Design the spindle that carries a hand lever's torque, 5.2 N m, down to the ball of a 40 bar valve. It must never be able to blow out, even with everything above it removed. Z 0 is the underside of its thrust washer, which is 14 mm outside, 10.2 mm inside and 0.5 mm thick.

Going up: an O-ring of 9.5 × 1 mm in an 11.5 mm housing to Z 1.7; a 10 mm bearing bore to Z 3.4; packing and gland, also 10 mm, to Z 15. The lever's underside is at Z 15.4. It is 3 mm thick, with an eye 9.8 mm across and 5.4 mm between flats, and a thin M8 nut, 5 mm high, clamps it.

Going down: the washer's recess is 14.4 mm wide. The ball's top is at Z -1.1, and its slot, 4.2 mm wide, has its floor at Z -4.3 and runs square to the eye's flats.

It goes in from below, upright, through a chamber 33 mm across. Yearly need: 200,000.

A collar wider than the bearing is the surest guard against blowing out: 14 mm under a 10 mm bore. Everything is round except two pairs of flats, so I turn it from C360 brass bar, mill the flats and nickel plate it. It is 28.5 mm long, short enough to stand in the chamber.

The shank is 9.94 mm, with 0.06 mm of play in its bearings. It squeezes the O-ring by about a fifth. At its top a 20° cone leads the seals on, below the edges of the flats.

The lever's flats are 5.35 mm apart and run on through the thread. They fill 2.8 mm of the 3 mm lever, so the nut clamps it. They bear 6 × 5200 / (2.8 × 8²), about 175 MPa at their ends. An undercut behind the M8 thread lets the nut run down.

The tongue is 4 mm thick, 0.2 mm less than the slot, and stops 0.2 mm above its floor.

CAD program (FreeCAD, mm):

```python
"""Stem."""

from math import radians, tan

import FreeCAD as App
import Part
from FreeCAD import Vector

RECESS_Z = 17.1
STEM_BORE = 10
SLOT_W = 4.2
STEM_PLAY, TONGUE_PLAY, LEAD_IN = 0.06, 0.2, 20
FOOT_D, FOOT_T, TONGUE_H = 14, 1, 3.1
WASHER_T = 0.5
KEY_D, KEY_H, KEY_PLAY = 9.6, 2.8, 0.05  # the flatted length in the lever's eye
TIP_D = 8
UNDERCUT_D, UNDERCUT_W = 6.4, 1.5  # the nut runs clear of the thread's end
TIP_L, TIP_CHAMFER, DIMPLE_D = 9, 1.4, 4
LEVER_Z = 32
EYE_AF = 5.4


def rise(run, angle):
    return run * tan(radians(angle))


STEM_D = STEM_BORE - STEM_PLAY
WASHER_Z = RECESS_Z - WASHER_T
SHANK_L, SHANK_LEAD = LEVER_Z - WASHER_Z, rise((STEM_D - KEY_D) / 2, 90 - LEAD_IN)
DIMPLE_DEPTH = rise(DIMPLE_D / 2, 30)

# z = 0 is the top of the collar, which can't pass the neck
foot, shank, key, tip = FOOT_D / 2, STEM_D / 2, KEY_D / 2, TIP_D / 2
bottom, step, top = -FOOT_T - TONGUE_H, SHANK_L + KEY_H, SHANK_L + TIP_L
# a cone below the flats leads the seals onto the plain shank
profile = [
    (0, bottom), (foot, bottom), (foot, 0), (shank, 0), (shank, SHANK_L - SHANK_LEAD), (key, SHANK_L), (key, step),
    (UNDERCUT_D / 2, step), (UNDERCUT_D / 2, step + UNDERCUT_W), (tip, step + UNDERCUT_W),
    (tip, top - TIP_CHAMFER), (tip - TIP_CHAMFER, top), (DIMPLE_D / 2, top),
    (0, top - DIMPLE_DEPTH),
]
outline = Part.makePolygon([Vector(x, 0, z) for x, z in profile + profile[:1]])
stem = Part.Face(outline).revolve(Vector(0, 0, 0), Vector(0, 0, 1), 360)

# flats for the lever
key_w = EYE_AF - KEY_PLAY
flats = [
    Part.makeBox(STEM_D, STEM_D, TIP_L, Vector(-STEM_D / 2, y, SHANK_L))
    for y in (-key_w / 2 - STEM_D, key_w / 2)
]

# tongue for the ball
tongue_w = SLOT_W - TONGUE_PLAY
cheeks = [
    Part.makeBox(FOOT_D, FOOT_D, TONGUE_H, Vector(x, -FOOT_D / 2, bottom))
    for x in (-tongue_w / 2 - FOOT_D, tongue_w / 2)
]

result = stem.cut(flats + cheeks).removeSplitter()
Part.show(result)
```
